- Two of these stand on opposite sides of a vertical ram, as walls of its guide box; 200 a year.
- Datum: plate middle, y up. The box is 490 mm high, and the adjoining walls' inner faces stand at x = ±108.5.
- On one side the plate carries three guide blocks at y = −185, 0 and 185, each with four M8 on 40 × 40, threaded 10 mm deep.
- On the other side there are no blocks, but a 15 mm grease coupler must pass at x = −98.5, y = 56.7.
- Outside, a gusset cheek lies flat against the plate and takes its load. Below is a base plate.
- A buffer strikes the block-carrying plate's top or bottom edge at x = −84 with 11 kN. Its head's flat is 11 mm across.
- Travelling mass should be low.

One shape can do both jobs, which saves a drawing and a set-up: all twelve block holes, plus a 20 mm wide notch in one edge for the grease coupler. Each plate leaves the other's feature unused.

It is milled from 6061-T6, 217 × 490 × 16 mm, so its edges meet both neighbouring walls.

- Block screws sink 9 mm, which leaves 7 mm under the head. An M8 × 16 then reaches 9 mm into the 10 mm thread, and the cheek can lie flat over the heads.
- The buffer's flat presses on 95 mm²: 11,000 / 95 = 116 MPa, under half the alloy's yield.
- Eight M10 threads through the face take the cheek.
- Ten M6 threads in the sides hold the adjoining walls, and two M8 in the lower edge hold the base. The 16 mm thickness leaves 4 mm of metal beside the M8.

The part in CadQuery (millimetres):

```python
"""Guide plate. One plate serves both sides: the near one carries blocks, and the far one lets the grease gun through.

The origin is the middle of the face toward the ram; y points up, and z out of the box toward the cheek.
"""

import cadquery as cq

PITCH = {4: 0.7, 5: 0.8, 6: 1, 8: 1.25, 10: 1.5, 12: 1.75, 16: 2}
TAP_DRILL = {4: 3.3, 5: 4.2, 6: 5, 8: 6.8, 10: 8.5, 12: 10.2, 16: 14}
CLEAR = {4: 4.5, 5: 5.5, 6: 6.6, 8: 9, 10: 11, 12: 13.5}
SINK = {4: 8, 5: 10, 6: 11, 8: 14, 10: 18}
BLIND = {4: 10, 5: 10, 6: 14, 8: 20}  # depth of a blind thread; its core hole goes at least three pitches further
BLOCK_H = 45
BLOCK_L = 97.4
BLOCK_HOLES = [(x, y) for x in (-20, 20) for y in (-20, 20)]
NIPPLE_Z = 35
Z_PAD_T = 3.5
ANGLED_NIPPLE = (9, 12.5, 90, 8, 4.5)
COUPLER_WAY = 20  # holes and notches for a grease gun's 15 mm coupler
RAM_W = 120
Z_SEAT = RAM_W / 2 + Z_PAD_T
BOX_H, GUIDE_T = 490, 16
BOX_IN = Z_SEAT + BLOCK_H
CHEEK_SCREWS = [(x, 145 * (k - 1.5)) for x in (-60, 60) for k in range(4)]
CORNER_SCREWS = [110 * k for k in range(-2, 3)]
Z_BLOCKS = (-185, 0, 185)
Z_BLOCK_SCREWS = [(x, at + y) for at in Z_BLOCKS for x, y in BLOCK_HOLES]
GUIDE_FEET = (-40, 40)
NIPPLE_OUT, NIPPLE_UP = Z_SEAT + NIPPLE_Z, Z_BLOCKS[1] + BLOCK_L / 2 + ANGLED_NIPPLE[3]
GUIDE_TOP = cq.Workplane("XY", origin=(0, 0, GUIDE_T))
GUIDE_RIGHT = cq.Workplane("YZ", origin=(BOX_IN, 0, GUIDE_T / 2))
GUIDE_LEFT = cq.Workplane("ZY", origin=(-BOX_IN, 0, GUIDE_T / 2))
GUIDE_EDGE = cq.Workplane("XZ", origin=(0, -BOX_H / 2, GUIDE_T / 2))


def tapped_blind(body, face, points, m):
    return (
        body.copyWorkplane(face)
        .pushPoints(points)
        .hole(TAP_DRILL[m], BLIND[m] + 3 * PITCH[m])
        .copyWorkplane(face)
        .pushPoints(points)
        .hole(m, BLIND[m])
    )


def counterbored(body, face, points, m, depth=None):
    return body.copyWorkplane(face).pushPoints(points).cboreHole(CLEAR[m], SINK[m], depth or m + 1)


plate = cq.Workplane("XY").box(2 * BOX_IN, BOX_H, GUIDE_T, centered=(True, True, False))
coupler_notch = (
    cq.Workplane("XY")
    .pushPoints([(-NIPPLE_OUT - COUPLER_WAY / 2, NIPPLE_UP)])
    .slot2D(2 * COUPLER_WAY, COUPLER_WAY)
    .extrude(GUIDE_T)
)
plate = plate.cut(coupler_notch)
plate = counterbored(plate, GUIDE_TOP, Z_BLOCK_SCREWS, 8)
plate = plate.copyWorkplane(GUIDE_TOP).pushPoints(CHEEK_SCREWS).hole(10)
plate = tapped_blind(plate, GUIDE_RIGHT, [(y, 0) for y in CORNER_SCREWS], 6)
plate = tapped_blind(plate, GUIDE_LEFT, [(0, y) for y in CORNER_SCREWS], 6)
plate = tapped_blind(plate, GUIDE_EDGE, [(x, 0) for x in GUIDE_FEET], 8)

result = plate
```
